- Job: show from the front which way a rotary switch's handle is set. It points up at off and turns 90° each way with the handle.
- Shaft: 8 mm square with 1 mm corners, passing through the pointer.
- Handle: its hub is 37 mm in diameter, with a notch in the rim at the top, 8.3 mm wide and 2 mm deep from the hub's back face. Inside the hub a 14 mm boss round the shaft ends 2 mm in front of that face.
- Behind, a 13 mm wheel hub on the shaft ends 0.1 mm short of the same face.
- Marks on the grey dial face: the top one runs from 21.75 to 28.25 mm from the axis and must stay mostly visible. The side ones begin 5.25 mm off the pointer's centre line.
- It should come free when the handle is taken off, without tools of its own.
- It carries no load. Dry cabinet, 690 V near by: insulating and self-extinguishing.
- Yearly number: 20,000.

The handle's boss and the wheel's hub leave a gap of 2.1 mm round the shaft. A flat ring 1.95 mm thick is trapped there, so the pointer needs no screw or clip and lifts off once the handle is gone.

The ring is 14 mm outside, like the boss. Its hole is 10.8 mm and round, and the shaft's corners measure 10.5 mm across, so the shaft centres it but doesn't turn it. The notch does that. An arm 8 mm wide has 0.15 mm of play on each side, which at 17 mm from the axis is half a degree. The pointer therefore shows where the handle itself stands.

The arm keeps its width to the hub's edge and then narrows to a rounded tip 22.6 mm from the axis. So 4.1 mm of it shows. The tip covers 0.9 mm of the top mark and leaves over 5 mm in view, and the arm's 4 mm half width stays clear of the side marks.

It is moulded in red ABS of grade V0, which stands out on grey, insulates and puts itself out.

CAD program (OpenSCAD, mm):

```openscad
// Pointer. Its ring is loose round the shaft; the hub's notch turns it.

$fn = 96;

HUB = 37;
BOSS = 14;
POINTER_W = 8;
POINTER_T = 2;
POINTER_TIP = 22.8;
TIP_R = 0.4;

eps = 0.01;
half = POINTER_W / 2;

// The hand, with its tip rounded between the two slanted edges.
module hand() {
    tip_angle = atan(half / (POINTER_TIP - HUB / 2));  // edge to centre line
    hull() {
        translate([-half, 0])
            square([POINTER_W, HUB / 2]);
        translate([0, POINTER_TIP - TIP_R / sin(tip_angle)])
            circle(TIP_R);
    }
}

module pointer() {
    height = POINTER_T - 0.05;
    difference() {
        linear_extrude(height)
            union() {
                circle(BOSS / 2);
                hand();
            }
        translate([0, 0, -eps])
            cylinder(r = 5.4, h = height + 2 * eps);
    }
}

pointer();
```
